To keep a pool vacuum's pump body on its floor head against a 50 N pull, yet let go under a thumb, a latch must fit the front wall of the oval neck, between a 14 mm bore radius and a 16.4 mm outer radius. Measured up the neck from its pivot (mm), the wall has a window 11.9 wide from z 24.3 to 60.9, its upper end raked 10°, widening to 24.4 between z 53.2 and 59.5; beside it, up to about z 43, the neck is flattened to 15.3 from its axis. The pump's retaining edge sits at z 53.5, 1 mm off the neck's face, and a springy collar of 17.25 mm inside radius closes over the lower part and passes on the thumb's push; 30,000 a year work wet, in chlorinated water.

The pull must not run through whatever bends. So the leaf's tip butts on the raked end of the window, and 50 N wedges the catch outward, into engagement. The catch is 8 mm wide and 2 mm high, undercut by 10°; with 1 mm engaged it sees 50 / 8 = 6 MPa.

At the foot a thin toe hooks under the neck's wall, and two ears rest on the flats as a rocker at z 26.5. A 3° swing sinks the catch 27 · tan 3° = 1.4 mm, enough to clear the edge. The collar presses on a 17 mm wide cross bar, whose ends meet the flats and stop the stroke.

It is moulded in ASA, like a small spring with no metal to corrode. A stepped parting between two halves forms toe, ears and bar without slides. The mould must open 12° off square, its front half moving out and down toward the toe: opened square, it would lock behind the catch, whose undercut is 1.2 · tan 10° = 0.2 mm deep.

CAD program (OpenSCAD, mm):

```openscad
// Latch.

$fn = 96;

THIN_WALL = 1.5;  // depth of the plate's wings below the neck's face
FINE_DRAFT = 0.6;  // ribs, long cores and faces that fit
LEAD_IN = 0.4;
PLAY = 0.2;  // between mouldings
SLANT = 15;  // of the tube's end, the shoulder and the collar
SHOULDER = 48.3;
LEDGE = 28;
TAPER_Z = 40;  // the height at which the next three radii hold
SPIGOT_R = 16.4;
SEAT_R = 17.1;
BORE_R = 14;
BORE_FOOT = [[-8, 8, 8.5], [-3, 11, 9], [2, 12, 9.3], [9, 13.6, 10.6]];  // z, front, back
COLLAR_PLAY = 0.15;
// a fine seam runs round leaf and plate, so that they can move
LEAF_W = 11.5;
LEAF_FOOT = 24.5;
LEAF_TIP = 60.5;
LEAF_T = 2.2;
TIP_RAKE = 10;
TIP_GAP = 0.4;
TOE_END = 16;
TOE_T = 1.8;
TOE_TIP_T = 1.3;
// each rocks on its middle
EAR_SPAN = 17;
EAR_L = 4;
// the collar bears on this cross bar, whose ends stop the stroke
BAR_Z = 42.3;
BAR_L = 2.5;
BAR_PRELOAD = 0.3;
PLATE_W = 24;
PLATE_Z = 53.5;
PLATE_H = 0.8;
PLATE_TIP_H = 0.3;
// the pump's inlet clears the plate by 0.2, and takes 1.0 of the catch
CATCH_W = 8;
CATCH_H = 2;
CATCH_LAND = 2.5;
CATCH_RAMP = 2.3;
CATCH_HOOK = 10;  // degrees of undercut
GUIDE_Z = 59.5;
LATCH_SWING = 3;
RELIEF_R = 15.3;

function slope(degrees) = tan(degrees);

// An outline of [y, z] points, drawn out along x, centred.
module across(outline, width) {
    translate([-width / 2, 0, 0])
        rotate([90, 0, 90])
            linear_extrude(height = width)
                polygon(outline);
}

function radius_at(r, z) = r - (z - TAPER_Z) * slope(FINE_DRAFT);

// The point [y, z] that stands so high above the spigot's front face.
function face_at(high, z) = [-radius_at(SPIGOT_R, z) - high, z];

// A feature on the spigot's front face, from its [height above the face, z] points.
module on_face(profile, width) {
    across(concat(
        [[1 - SPIGOT_R, profile[0][1]]],
        [for (p = profile) face_at(p[0], p[1])],
        [[1 - SPIGOT_R, profile[len(profile) - 1][1]]]
    ), width);
}

ROCKER_Z = LEAF_FOOT + EAR_L / 2;
EAR_TOP = LEAF_FOOT + EAR_L;

function bore_at(z) = BORE_R + (z - TAPER_Z) * slope(FINE_DRAFT);

// A point [y, z] of the leaf's tip.
function raked_tip(high) = [face_at(high, LEAF_TIP)[0], LEAF_TIP + high * slope(TIP_RAKE)];

low = BORE_FOOT[3][0];
low_front = BORE_FOOT[3][1];
step = SEAT_R - SPIGOT_R;
wall = low_front + (bore_at(LEDGE) - low_front) * (TOE_END - low) / (LEDGE - low);  // the bore, where the toe bears on it
shoulder = SHOULDER - SEAT_R * slope(SLANT);
bar_back = -RELIEF_R - (BAR_Z - ROCKER_Z) * slope(LATCH_SWING);
bar_front = -radius_at(SEAT_R + COLLAR_PLAY, BAR_Z) - BAR_PRELOAD;
wing_top = GUIDE_Z - TIP_GAP - PLAY;
hook = (CATCH_H - PLATE_H) * slope(CATCH_HOOK);
wing_top_h = PLATE_H + (PLATE_TIP_H - PLATE_H) * (wing_top - PLATE_Z) / (LEAF_TIP - PLATE_Z);

toe = [
    [TOE_T - wall, ROCKER_Z],
    [TOE_T - wall, LEAF_FOOT],
    [TOE_TIP_T - wall, TOE_END],
    [LEAD_IN - wall, TOE_END],
    [-wall, TOE_END + LEAD_IN],
    [-wall, LEAF_FOOT]
];
front = [
    face_at(0, LEAF_FOOT),
    face_at(0, BAR_Z - BAR_L),
    face_at(step, BAR_Z - BAR_L),
    face_at(step, shoulder),
    face_at(0, shoulder + step * slope(SLANT)),
    face_at(0, PLATE_Z),
    face_at(PLATE_H, PLATE_Z)
];

module latch() {
    union() {
        // The leaf, from toe to tip
        across(concat(toe, front, [
            raked_tip(PLATE_TIP_H),
            raked_tip(-LEAF_T),
            face_at(-LEAF_T, EAR_TOP + 1)
        ]), LEAF_W);

        // The plate's wings
        across([
            face_at(-THIN_WALL, PLATE_Z),
            face_at(PLATE_H, PLATE_Z),
            face_at(wing_top_h, wing_top),
            face_at(-THIN_WALL, wing_top)
        ], PLATE_W);

        // The catch
        on_face([
            [PLATE_H, PLATE_Z],
            [CATCH_H, PLATE_Z - hook],
            [CATCH_H, PLATE_Z + CATCH_LAND],
            [PLATE_TIP_H, PLATE_Z + CATCH_LAND + CATCH_RAMP]
        ], CATCH_W);

        // The ears, and the cross bar with a lead-in for the collar
        across([
            [-RELIEF_R, LEAF_FOOT],
            face_at(0, LEAF_FOOT),
            face_at(0, EAR_TOP),
            [-RELIEF_R - PLAY, EAR_TOP],
            [-RELIEF_R, ROCKER_Z]
        ], EAR_SPAN);
        across([
            [bar_back, BAR_Z - BAR_L],
            [bar_front, BAR_Z - BAR_L],
            [bar_front, BAR_Z - 1],
            [bar_front + LEAD_IN, BAR_Z],
            [bar_back, BAR_Z]
        ], EAR_SPAN);
    }
}

latch();
```
